- Two of these hold up the front of a sheet-metal hopper over a machine's base plate.
- Datum is the base plate's top face. The underside of the hopper's foot is level, 55 mm above it.
- Base plate: an M4 screw comes up through a 4.5 mm hole and reaches 7.5 mm past the datum.
- Hopper foot: 1.5 mm sheet with a 5.5 mm hole, as its place varies with bending and welding. An M4 screw from above reaches 5.7 mm below the foot's underside.
- Load: at most 20 N of screws in the hopper, shared with two rear feet. Nothing moves.
- Indoors, dry, no oil.
- 800 a year. One fitter assembles each machine with hand tools.

The posts set the hopper's height, so what matters is a length of 55 mm between two square faces. The load doesn't: even 20 N on one post is nothing for a bar of this size.

It is drawn 6061 bar, 12 mm in diameter, faced and tapped at both ends and anodised. The diameter comes from the seat. After a 0.5 mm chamfer the end face is 11 mm across, which leaves a ring 2.7 mm wide round the foot's 5.5 mm hole. If the foot sits 0.75 mm off centre, 2 mm still bears at the narrow side.

Each end has an M4 thread 10 mm deep. The lower screw enters 7.5 mm and the upper one 5.7 mm, so neither reaches the end of its thread before it clamps. Both ends are alike, and the fitter can't put a post in upside down.

The part in CadQuery (millimetres):

```python
"""Hopper post."""

import cadquery as cq

PITCH = 0.7
BASE_Z, BASE_T = 75, 10
DECK = BASE_Z + BASE_T
WALL_Z = 140
POST_D = 12
POST_THREAD = 10
THREAD_D = 4


def tap(body, face, d, depth):
    """Blind thread, drilled three pitches deeper."""
    return (
        body.faces(face)
        .workplane(origin=(0, 0, 0))
        .cboreHole(d - PITCH, d, depth, depth + 3 * PITCH)
    )


post = (
    cq.Workplane("XY")
    .circle(POST_D / 2)
    .extrude(WALL_Z - DECK)
    .edges("%CIRCLE")
    .chamfer(0.5)
)
post = tap(post, ">Z", THREAD_D, POST_THREAD)
post = tap(post, "<Z", THREAD_D, POST_THREAD)

result = post
```
